Design the floor between the cabinet, which holds batteries and electronics, and the hull below. It carries the equipment rack and keeps track mud out, but lets air and leads through. Datum: cabinet back, middle plane, top of the hull flanges.

- Hull: 281 mm wide inside, front wall at x = 553. Its flanges reach y = ±205, with 13.5 mm holes at x = 60, 235, 420, 530 and y = ±183.
- Rack walls: welded on at y = ±258, from x = 2 to 470. They bring down 130 kg; allow three times that for shocks.
- Cabinet: 580 mm wide outside at x = 0, 636 from x = 110 to 470, 580 at x = 575; sheet 2.3 mm. A rubber edge seal fills a gap of about 4 mm.
- Air: 175 m³/h, down in front of the rack.
- Leads: up to 11 mm thick at x = 17, y = ±13, ±39, ±65; thin ones at (17, −91) and (497, ±262). With the air go two battery leads of 13 mm at (484, ±120) and a thin one at (484, 0).

40 a year.

A flat plate does it all: 4.8 mm S235, laser-cut with every opening in one pass, and painted once the rack's walls are welded on.

The rack's walls stand about 52 mm outside the hull's flanges, so the plate's edge is a cantilever. With shocks each side brings 1.9 kN; 1.9 kN × 52 mm over 468 mm of length gives about 56 MPa.

At the sides and front the outline follows the cabinet 6 mm inside its outer face. Less the sheet, that leaves 3.7 mm for the edge seal.

Air goes down a 78 × 272 mm duct at x = 470 to 548, the space between rack and hull front wall. At 175 m³/h it flows at 2.3 m/s, before the edge trim and the leads that share the opening.

Six 16 mm holes and three of 10 mm take rubber grommets for the other leads, so that these can't chafe. The two 13 mm battery leads pass the duct's edge with only 7.5 mm to spare: shaken against bare steel, they can wear through and short. So a rubber edge trim for 5 mm plate goes on the duct's rear edge and both its ends, 0.4 m in all, after painting and before the leads are laid. The front edge stays bare: the hull's front wall, 5 mm ahead of it, leaves no room for the trim's lip, and no lead comes within 50 mm of it. The hull's sides stand as close to the duct's ends, but just below the plate they bend outward into their flanges, and so leave the lip room. At 2 mm thick the trim leaves 5.5 mm beside the battery leads and an opening of 76 × 268 mm, and the air then flows at 2.4 m/s. Eight 13.5 mm holes match the hull's flanges.

CAD program (FreeCAD, mm):

```python
"""Rack floor. Shuts the cabinet off from the tracks; its duct and the lanes at x = 17 open into the hull, and the two RISER holes beside it."""

import FreeCAD as App
import Part
from FreeCAD import Vector

SKIN = 2.28
PLATE_5 = 4.76
CLEAR = {3: 3.4, 4: 4.5, 5: 5.5, 6: 6.6, 8: 9, 10: 11, 12: 13.5, 16: 17.5}
SIDES = (-1, 1)
DECK_BOLT_Y = 183
RACK_BOLTS = (60, 235, 420, 530)
CAB_L = 575
CAB_Y = 318
CAB_END_Y = 290
CREASE_REAR = 110
CREASE_FRONT = 470
CAB_PLAN = ((0, CAB_END_Y), (CREASE_REAR, CAB_Y), (CREASE_FRONT, CAB_Y), (CAB_L, CAB_END_Y))
LANE_X, LANE_Y, DUCT_X, DUCT, RISER = 17, (13, 39, 65), 509, (78, 272), (497, 262)  # ways through the rack's floor for cables and air
RELEASE_LANE = (LANE_X, -91)


def outline(*corners):
    """A face through corners (u, v)."""
    points = [Vector(u, v, 0) for u, v in corners]
    return Part.Face(Part.makePolygon(points + points[:1]))


def rack_plan():
    (x0, y0), (x1, y1) = CAB_PLAN[2:]
    edge = [(x, y - 6) for x, y in ((SKIN, CAB_END_Y), *CAB_PLAN[1:3], (CAB_L - 6, y1 + 6 * (y0 - y1) / (x1 - x0)))]
    return outline(*[(x, -y) for x, y in edge], *edge[::-1])


def hole(x, y, diameter):
    return Part.makeCylinder(diameter / 2, PLATE_5 + 2, Vector(x, y, -1))


floor = rack_plan().extrude(Vector(0, 0, PLATE_5))

cuts = [hole(x, side * DECK_BOLT_Y, CLEAR[12]) for x in RACK_BOLTS for side in SIDES]
cuts += [hole(LANE_X, side * y, 16) for y in LANE_Y for side in SIDES]
cuts += [hole(x, y, 10) for x, y in (RELEASE_LANE, *[(RISER[0], side * RISER[1]) for side in SIDES])]

duct = Part.makeBox(*DUCT, PLATE_5 + 2, Vector(DUCT_X - DUCT[0] / 2, -DUCT[1] / 2, -1))
duct = duct.makeFillet(8, [e for e in duct.Edges if e.BoundBox.ZLength > PLATE_5])
cuts.append(duct)  # rubber edge trim goes on its rear edge and both ends

result = floor.cut(cuts)
Part.show(result)
```
